A hand-tightened wing screw must press a drum pedal's jaw down on the drum's hoop. Design the rocking piece between them. Datum: its pivot; forward is toward the drum.

- Pivot: a 5 mm pin between frame ears 15 mm apart.
- Screw: bought M6 x 16 wing screw, 26 mm behind the pivot, with up to 3 mm of unthreaded neck. It pushes 1,250 N down on a seat 18.5 mm below the pivot.
- Hoop: 6 to 12 mm thick, on a lip 19 mm below the pivot, starting 26 mm forward.
- A rubber sole, 5 mm thick and centred 32 mm forward, covers the jaw. It bears 2 MPa on average.
- Frame ribs beside the ears end 18 mm forward; past them, 60 mm of width is free. Height is free to 15 mm above the pivot.
- A coil spring 7.5 mm across and 6 mm long sits on the pin. Its leg lifts the jaw from below, 17 mm forward and 3.7 mm up.
- 30,000 a year.

With arms of 26 and 32 mm, the jaw presses with 1,250 × 26 / 32 = 1,016 N. At 2 MPa the rubber needs about 510 mm² of metal behind it. A nose as narrow as the ears allow gives half that, so a shoe 48 mm wide and 4 mm thick crosses it, starting 20 mm forward, clear of the ribs.

The shape suits an aluminium A380 die casting, parted through its middle plane. The body is 14 mm wide, 0.5 mm clear of each ear. A slide hollows it from below as far as the shoe, which makes room for the spring and keeps the side walls near 3.5 mm.

The tail is solid, 8.5 mm high. Ten millimetres from the screw it sees 12,500 / 169 = 74 MPa.

The screw's hole is counterbored 6.6 mm wide and 2.5 mm deep to take most of the unthreaded neck, which leaves 6 mm of thread. The pivot hole is drilled to 5.1 mm.

The part in CadQuery (millimetres):

```python
"""Clamp lever."""

import cadquery as cq

LEVER_HALF = 7
PIVOT_HOLE = 5.1
JAW_FRONT = 42
JAW_SOLE = -10
JAW_T = 5
JAW_WALL = 1.5
SHOE_REAR, SHOE_HALF, SHOE_T = 20, 24, 4  # the nose is widened to a solid shoe, so that the rubber bears the grip
TAIL_Y = -26
TAIL_TOP = -6.5
TAIL_H = 8.5
TAIL_RELIEF_D = 6.6
TAIL_RELIEF = 2.5


def outline(corners):
    """A sketch from corners (x, y) or (x, y, radius)."""
    points = [c[:2] for c in corners]
    sketch = cq.Sketch().polygon([*points, points[0]])
    for x, y, *radius in corners:
        if radius:
            sketch.reset().vertices(cq.selectors.NearestToPointSelector((x, y, 0))).fillet(radius[0])
    return sketch.reset()


def prism(sketch, height, angle, r):
    """The sketch extruded upwards, its sides drawn in by the angle and its far edge rounded to r."""
    return cq.Workplane("XY").placeSketch(sketch).extrude(height, taper=angle).faces(">Z").edges().fillet(r)


def lever_core():
    # The lever is hollow underneath as far as the shoe
    roof = outline([(-11, -20), (-11, -6, 2), (-4, 3.7, 5), (8, 6.8, 10), (36, -2.4), (36, -20)])
    half = LEVER_HALF - 3
    pocket = cq.Sketch().rect(2 * half, SHOE_REAR + 10).vertices().fillet(2).reset()
    return (
        cq.Workplane("ZX", origin=((SHOE_REAR - 10) / 2, -17, 0))
        .placeSketch(pocket)
        .extrude(26, taper=2)
        .intersect(cq.Workplane("XY").placeSketch(roof).extrude(LEVER_HALF, both=True))
    )


def lever_body():
    # About its pivot, in the side view
    tail, under, nose, sole = TAIL_Y - 6, TAIL_TOP - TAIL_H, JAW_FRONT - JAW_WALL, JAW_SOLE + JAW_T
    view = outline([(tail, under, 2), (2, under, 8), (17, sole, 8), (nose, sole, 1.5), (nose, -0.7, 1.5),
                    (8, 10, 14), (-6, 7, 8), (-16, TAIL_TOP, 4), (tail, TAIL_TOP, 2)])
    shoe = outline([(SHOE_REAR, sole, 1.5), (nose, sole, 1.5), (nose, sole + SHOE_T, 1.5), (SHOE_REAR, sole + SHOE_T, 1.5)])
    side = prism(view, LEVER_HALF, 1, 0.8).union(prism(shoe, SHOE_HALF, 1, 0.8))
    return side.union(side.mirror("XY"))


lever = lever_body().cut(lever_core())
lever = lever.copyWorkplane(cq.Workplane("XY", origin=(0, 0, LEVER_HALF))).hole(PIVOT_HOLE, 2 * LEVER_HALF)
lever = lever.copyWorkplane(cq.Workplane("ZX", origin=(TAIL_Y, TAIL_TOP, 0))).cboreHole(6, TAIL_RELIEF_D, TAIL_RELIEF, TAIL_H)

result = lever
```
